When the user of a hand winch lets go of the crank, a toothed wheel on its shaft must stop the load from running back. A pawl drops into the wheel's teeth.

From the shaft's axis:
- Shaft: 18 mm in diameter, two flats 14 mm apart. There is 6.5 mm of room along it, between a gear and a bearing bush.
- Pawl: pivots 30 mm to one side and 23 mm up. Its hardened nose is shown reaching in to 16.2 mm from the axis and overlaps 4.7 mm of the wheel's width. A spring pulls it in, and only the wheel stops it.
- Holding torque: 38 N m.
- The load may sink at most 5 mm before it is caught. One turn of the shaft moves it 53 mm.
- A loaded pawl must not slip out, even if it is knocked.
- Outdoors; 2,000 a year.

Twelve teeth would be 30° apart, which is 53 / 12 = 4.4 mm of sink. Two things add to it: each tip overhangs its root by 2°, and the 0.3 mm of play on the flats, 5.66 mm from their middle to their edge, lets the shaft turn 0.3 / 5.66 = 0.053 rad, or 3°. That would make 35° in all, and 35 / 360 x 53 = 5.2 mm, which misses the 5 mm limit by 0.2 mm. The wheel therefore has 13 teeth: 27.7 + 2 + 3 = 32.7°, or 4.8 mm.

The tips are on a 40 mm circle and the roots on 31 mm. The roots lie 0.7 mm below the pawl's nose at 16.2 mm, and the spring can carry the nose on down to them. At 16.2 mm it bears on about 3.8 mm of tooth height. At 38 N m the tooth force is 38 / 0.018 = 2.1 kN, spread over 3.8 x 4.7 mm: about 118 MPa.

Each catching face leans back about 9° from the radius, with its tip 2° round from its root. The load therefore draws the pawl in, and it comes off only after the crank has taken the weight.

The wheel is 6 mm thick and slides on to the flats with 0.3 mm of play. Over that short length the flats are pressed hard, as the teeth are, so it is C45, hardened right through. Teeth and bore are laser-cut together, and the part is zinc-plated. Hydrogen from the plating bath can crack steel this hard, so the wheel is tempered before plating and baked straight after it.

CAD program (CadQuery, mm):

```python
"""Ratchet."""

import math

import cadquery as cq

SHAFT_D = 18
SHAFT_AF = 14
RATCHET_T = 6
RATCHET_D = 40
RATCHET_ROOT = 31
RATCHET_TEETH = 13
RATCHET_TURN, RATCHET_HOOK = -6.5, 2  # undercut teeth draw the pawl in, so it comes off only once the crank has taken the load
KEY_PLAY = 0.3


def flats(d, across, height):
    return (
        cq.Workplane("XY")
        .circle(d / 2)
        .extrude(height)
        .intersect(cq.Workplane("XY").box(2 * d, across, height, centered=(True, True, False)))
    )


def radial(r, angle):
    return r * math.cos(math.radians(angle)), r * math.sin(math.radians(angle))


ratchet = (
    cq.Workplane("XY")
    .polyline([radial(d / 2, RATCHET_TURN + k * 360 / RATCHET_TEETH + lean) for k in range(RATCHET_TEETH)
               for d, lean in ((RATCHET_ROOT, 0), (RATCHET_D, -RATCHET_HOOK))])
    .close()
    .extrude(RATCHET_T)
    .cut(flats(SHAFT_D + KEY_PLAY, SHAFT_AF + KEY_PLAY, RATCHET_T))
)

result = ratchet
```
